- Keeps a steel pinion in its place along a fixed pin, inside a rover's suspension gear. If the pinion drifts 0.9 mm it touches a wheel that it must miss.
- The pin is 16 mm across and runs between two plates 78 mm apart. The pinion takes up 56 mm, hard by one plate; this part fills the rest.
- Total end play wanted: 0.3 to 0.5 mm.
- The pinion's end face is steel from 19 mm diameter outward. Inside that sits a bush that shouldn't take the thrust alone.
- Gear tips pass 20 mm from the pin's axis.
- Thrust: only the pinion's own 0.6 kg at 10 g, about 60 N.
- No grease reaches it reliably. Four a year.

Between plates and pinion there are 78 − 56 = 22 mm. A length of 21.6 mm leaves 0.4 mm of play, less than half the drift that would do harm.

The outside is 22 mm. After its 0.5 mm chamfer the end face reaches 21 mm, so it bears on the pinion's steel from 19 mm outward and not only on the bush. That ring has about 63 mm², and 60 N gives 1 MPa. Gear tips pass 9 mm clear of it.

With so little load, aluminium is strong enough and saves weight over steel. The bore is 16.5 mm, so the part slides freely over the pin during assembly and needn't be located by it.

It is turned and drilled from 6061-T6 bar and parted to length, the one size that matters. Its ends rub dry, so their wear is to be tested.

CAD program (FreeCAD, mm):

```python
"""Pinion spacer."""

import FreeCAD as App
import Part
from FreeCAD import Vector

INNER_PLATE_Y = 39
PINION_L = 56
PINION_PIN = 16

SPACER_L = 2 * INNER_PLATE_Y - PINION_L - 0.4

spacer = Part.makeCylinder(11, SPACER_L)
rims = [e for e in spacer.Edges if isinstance(e.Curve, Part.Circle)]
spacer = spacer.makeChamfer(0.5, rims)
bore = Part.makeCylinder(PINION_PIN / 2 + 0.25, SPACER_L + 2, Vector(0, 0, -1))

result = spacer.cut(bore)
Part.show(result)
```
